This is the left wall of a boring machine's bed, and it also houses the stop switch. Datum: front end, outer face, underside; x runs to the rear, y outward, z up.

Thick end plates close the bed at x = 0 and 618. A deck rests on the wall's top edge at z = 112. Below is the stand, whose top flange reaches 47 mm outward, with M8 bolts at x 60 and 560, y 25.

The switch comes on its own cover plate, 114 x 62, centred at x 129, z 64, with M4 screws at (81, 47) and (177, 81) into a box behind the wall. What hangs behind the plate fills x 96 to 167, z 44 to 83. An earth stud with a 9 mm flange goes on the inner face at (141, 93).

About 640 N of machine weight comes down through this wall. Quantity: 300 a year.

The wall joins a deck and end plates for good, and needs a foot for the stand's bolts. Weldable S235 sheet, 3.42 mm thick, laser-cut with the foot folded outward, gives both in one piece. It is powder coated once the bed is welded, with the earth stud masked.

The foot is 47 mm wide, flush with the stand's side, with 12 mm corners and 9 mm holes.

The switch opening is 84 x 46 mm with 5 mm corners. It clears everything behind the plate by at least 3 mm, the plate still covers it all round, and 1.5 mm of flat remains below the earth stud's flange.

The opening costs little strength. Half the weight at the front bolt, 320 N, acts at most 111 mm away: 36 N·m on a section of about 7,000 mm³, or 5 MPa.

The part in build123d (millimetres):

```python
"""Left bed side."""

from build123d import *

REAR = (1, 0, 0)
RIGHT = (0, -1, 0)
UP = (0, 0, 1)
CLEAR = {4: 4.5, 5: 5.5, 6: 6.6, 8: 9, 10: 11, 14: 14.5}
STAND_L = 620
STAND_W = 380
FLANGE_BOLT_Y = 168
BED_BOLT_X = (-250, 250)
BED_L = 618
BED_W = 286
BED_T = 3.42
DECK_H = 120
DECK_T = 7.94
BED_SIDE_H, BED_FOOT, BED_FOOT_R, OPENING_R = DECK_H - DECK_T, (STAND_W - BED_W) / 2, 12, 5
SWITCH_PLATE_X = 129
SWITCH_H = 64
SWITCH_SCREWS = ((-48, -17), (48, 17))
SWITCH_OPENING = (84, 46)


def across(x):
    return Plane.YZ.offset(x)


def side(y):
    return Plane.XZ.offset(-y)


def seat(at, way=UP, spin=0):
    """The place of a piece whose own z points that way."""
    return Plane(at, x_dir=UP if way[0] else REAR, z_dir=way).location * Rot(0, 0, spin)


def centred(width, middle=0):
    return middle - width / 2, middle + width / 2


def oblong(us, vs, r=0):
    return [(us[0], vs[0], r), (us[1], vs[0], r), (us[1], vs[1], r), (us[0], vs[1], r)]


def outline(plane, points):
    """A sketch through corners (u, v) or (u, v, radius)."""
    with BuildSketch(plane) as sketch:
        with BuildLine():
            Polyline(*[p[:2] for p in points], close=True)
        make_face()
        for u, v, r in (p for p in points if len(p) > 2 and p[2]):
            fillet(sketch.vertices().sort_by_distance((u, v, 0))[0], r)
    return sketch.sketch


def boss(places, way, d, length, mode=Mode.ADD):
    with Locations(*[seat(at, way) for at in places]):
        Cylinder(d / 2, length, align=(Align.CENTER, Align.CENTER, Align.MIN), mode=mode)


def drill(places, way, d, depth):
    boss(places, way, d, depth, Mode.SUBTRACT)


def prism(plane, points, length, mode=Mode.ADD):
    extrude(outline(plane, points), length, dir=plane.z_dir, mode=mode)


def bed_side(hand):
    t, foot, height = BED_T, BED_FOOT, BED_SIDE_H
    with BuildPart() as wall:
        prism(across(0), [(hand * y, *rest) for y, *rest in [(-t, height), (-t, 0, 2 * t), (foot, 0), (foot, t), (0, t, t), (0, height)]], BED_L)
        fillet(wall.edges().filter_by(Axis.Z).group_by(Axis((0, 0, 0), (0, hand, 0)))[-1], BED_FOOT_R)
        drill([(STAND_L / 2 + x, hand * (FLANGE_BOLT_Y - BED_W / 2), 0) for x in BED_BOLT_X], UP, CLEAR[8], t)
    return wall.part


with BuildPart() as wall:
    add(bed_side(1))
    prism(side(0), oblong(centred(SWITCH_OPENING[0], SWITCH_PLATE_X), centred(SWITCH_OPENING[1], SWITCH_H), OPENING_R), BED_T, Mode.SUBTRACT)
    drill([(SWITCH_PLATE_X + x, 0, SWITCH_H + z) for x, z in SWITCH_SCREWS], RIGHT, CLEAR[4], BED_T)

result = wall.part
```
